On the side of a robot's elbow a thick cable harness ends in a connector block. Design the hood that covers both and comes off for service.

Datum: middle of the housing's opening, on the plane of the hood's rim, u forward, v up, heights outward, in mm. The housing's flat rim is 144 × 150 with 40 corners. At 226° it has an arm 52 wide, with 14 corners at its end, that runs out to 118 from the datum. M4 threads: (64, ±20), (8, −67), (−10, 67), (−64, 10).

The block is 50 × 56, centred on (12, 14), and 31 high. A harness clamp, 28 high, stands 54 out at 226°. The 22 mm harness leaves along that line, its axis 13 high, in a slide-in grommet made for a notch 32 wide and 28 high, open at the rim.

A rubber gasket lies under the hood. Spatter and splashes, IP54. Other cables brush past outside. 2,000 a year.

A deep, rounded, thin shell at 2,000 a year suits pressure die casting, in A380 with 2.5 mm walls.

The body is 144 × 150 mm and 46 mm high. Inside that is 43.5 mm, which leaves 12 mm over the connector block. Its upper edge is rounded by 32 mm so that passing cables slide off, and its sides lean 3° to leave the die.

A spout 52 mm wide follows the harness at 226° to 118 mm from the middle. It is 42 mm high, which clears the clamp. Its end has the 32 × 28 mm notch, open at the rim, so the hood drops over the harness and nothing has to be unplugged.

Each of the five screws sits on a lug 6 mm thick, in a recess that opens through the side. A short M4 screw then reaches the housing, and the recess needs no slide in the die. The 4.5 mm holes are drilled afterwards.

CAD program (CadQuery, mm):

```python
"""Elbow dome. The brief's datum lies at x = 164, y = 186 (DOME_MIDDLE), z = 0; x looks forward, y up and z outward."""

import math
import cadquery as cq

DRAFT = 1.5
CLEAR = {3: 3.4, 4: 4.5, 5: 5.5, 6: 6.6, 8: 9, 10: 11, 12: 13.5, 14: 15.5, 16: 18}


def polar(radius, angle, about=(0, 0)):
    return about[0] + radius * math.cos(math.radians(angle)), about[1] + radius * math.sin(math.radians(angle))


DOME = (144, 150)
DOME_MIDDLE = (164, 186)
DOME_CORNER = 40
DOME_DEPTH = 46
SPOUT_ANGLE, SPOUT_LENGTH, SPOUT_WIDTH = 226, 118, 52
SPOUT_NOTCH = (32, 28)
DOME_SCREWS = [(64, 20, 0), (64, -20, 0), (8, -67, 270), (-10, 67, 90), (-64, 10, 180)]  # from the dome's middle, and the way each notch opens
COVER_WALL, COVER_LUG = 2.5, 6
DOME_POINTS = [(DOME_MIDDLE[0] + x, DOME_MIDDLE[1] + y) for x, y, _ in DOME_SCREWS]


def level_plane(point, z, angle=0):
    """A workplane that looks up, with its x turned to the angle."""
    return cq.Workplane(cq.Plane(origin=(*point, z), xDir=(*polar(1, angle), 0), normal=(0, 0, 1)))


def oblong(wide, high, radius):
    return cq.Sketch().rect(wide, high).vertices().fillet(radius)


def spout(inset=0, low=0):
    """The harness entry at the dome's lower rear corner."""
    length = 80
    return (
        level_plane(polar(SPOUT_LENGTH - length / 2, SPOUT_ANGLE, DOME_MIDDLE), low, SPOUT_ANGLE)
        .placeSketch(oblong(length - 2 * inset, SPOUT_WIDTH - 2 * inset, 14 - inset))
        .extrude(DOME_DEPTH - 4 - inset - low, taper=2)
        .faces(">Z")
        .edges()
        .fillet(11 - inset)
    )


def spout_notch(low=-1):
    """The harness's way through the end of the spout."""
    half, high = SPOUT_NOTCH[0] / 2, SPOUT_NOTCH[1]
    profile = (
        cq.Sketch()
        .polygon([(-half, low), (half, low), (half - 2, high), (2 - half, high), (-half, low)])
        .vertices(">Y")
        .fillet(half - 3)
    )
    plane = cq.Plane(
        origin=(*polar(SPOUT_LENGTH - 16, SPOUT_ANGLE, DOME_MIDDLE), 0),
        xDir=(*polar(1, SPOUT_ANGLE + 90), 0),
        normal=(*polar(1, SPOUT_ANGLE), 0),
    )
    return cq.Workplane(plane).placeSketch(profile).extrude(19)


def dome_body(wall=0, low=0):
    """The dome with its spout, set in by the wall."""
    return (
        level_plane(DOME_MIDDLE, low)
        .placeSketch(oblong(DOME[0] - 2 * wall, DOME[1] - 2 * wall, DOME_CORNER - wall))
        .extrude(DOME_DEPTH - wall - low, taper=3)
        .faces(">Z")
        .edges()
        .fillet(32 - wall)
        .union(spout(wall, low))
    )


def notch(point, angle, radius, floor):
    """A screw's recess that opens through a cover's edge. It narrows from z = 56 down to its floor."""
    reach, mouth = 14, radius + 2
    c = (radius - mouth) / reach
    s = math.sqrt(1 - c**2)
    return (
        level_plane(point, 56, angle)
        .moveTo(radius * c, -radius * s)
        .lineTo(reach + mouth * c, -mouth * s)
        .threePointArc((reach + mouth, 0), (reach + mouth * c, mouth * s))
        .lineTo(radius * c, radius * s)
        .threePointArc((-radius, 0), (radius * c, -radius * s))
        .close()
        .extrude(floor - 56, taper=DRAFT)
    )


# a die-cast cover's outer body and its room, with a recess and a lug at each screw
skin = dome_body()
room = dome_body(COVER_WALL, -1).union(spout_notch())
for point, (_, _, angle) in zip(DOME_POINTS, DOME_SCREWS):
    skin = skin.cut(notch(point, angle, 5.6, COVER_LUG))
    room = room.cut(notch(point, angle, 5.6 + COVER_WALL, -2))

screws = cq.Workplane("XY").pushPoints(DOME_POINTS).circle(CLEAR[4] / 2).extrude(COVER_LUG)

result = skin.cut(room).cut(screws)
```
